Each of the two main pivots in a manipulator's upper arm needs a bearing housing.

- The arm is a steel box tube, 100 mm deep and 50 mm wide with 3 mm walls. The housing passes through its sides and stays there for good. Air tubes up to 6 mm pass over it inside.
- It holds two cylindrical roller bearings, 25 × 62 × 17 mm, located against being pushed inward, and a 50 × 62 × 5 mm lip seal outside each, flush with the end.
- At the mast, the parts beside it are 60 mm apart. Washers on the pin stand 0.5 mm out of each end, and 0.5 mm of play must remain beyond each washer. At the other pivot, flat links bear on the washers.
- Radial load: up to 20 kN, shared by the bearings.
- Both bearings must share one axis in the finished arm.
- 120 a year.

The housing is a plain sleeve of S355, turned from thick tube and welded through the arm.

Its length follows from the gap: 60 mm less two washers and two clearances is 58 mm. With bearings and seals flush at the ends, this is the widest spacing the gap allows.

One straight bore takes bearings and seals alike, since all are 62 mm outside. It can be bored through in one pass after welding, which puts both seats on one axis. The program shows the finished bore, so the sleeve must first be turned to only 60 mm inside, without grooves; that leaves 1 mm a side to bore in the welded arm, where the grooves are cut too. The seats are 61.97 mm, a light press. Circlips in two 65 mm grooves stop the bearings, so no inner shoulder blocks the boring bar.

The outside is 72 mm. That leaves 5 mm of wall, 3.5 mm at the grooves, and 11 mm between boss and tube wall for the air tubes. The boss stands 4 mm out of the arm on each side, which leaves room for a weld.

The part in CadQuery (millimetres):

```python
"""Boom boss, as finished in the welded arm; before welding its bore is 60 and has no grooves."""

import cadquery as cq

EDGE = 0.5
N7 = 0.03
FORK_PLAY = 0.5  # a side, between a welded fork and what goes into it
MAST_GAP = 60
MAIN_BEARING = (25, 62, 17)
MAIN_SEAL = (50, 62, 5)
BOOM_BOSS_D = 72
CLIP_GROOVE_W = 2.15
CLIP_GROOVE_H = 1.5
WASHER_PROUD = 0.5
WIDE_STACK = MAST_GAP - 2 * FORK_PLAY
WIDE_BOSS = WIDE_STACK - 2 * WASHER_PROUD


def boss(d, length, bearing, seal):
    """One bore for both bearings and their seals; each bearing stops on a circlip."""
    seat, end, root = bearing[1] - N7, length / 2, bearing[1] + 2 * CLIP_GROOVE_H
    outer = end - seal[2] - bearing[2]
    inner = outer - CLIP_GROOVE_W
    body = (
        cq.Workplane("XY", origin=(0, 0, -end))
        .circle(d / 2)
        .circle(seat / 2)
        .extrude(length)
        .edges("%CIRCLE")
        .chamfer(EDGE)
    )
    for z in (-outer, inner):
        groove = cq.Workplane("XY", origin=(0, 0, z)).circle(root / 2).extrude(CLIP_GROOVE_W)
        body = body.cut(groove)
    return body


result = boss(BOOM_BOSS_D, WIDE_BOSS, MAIN_BEARING, MAIN_SEAL)
```
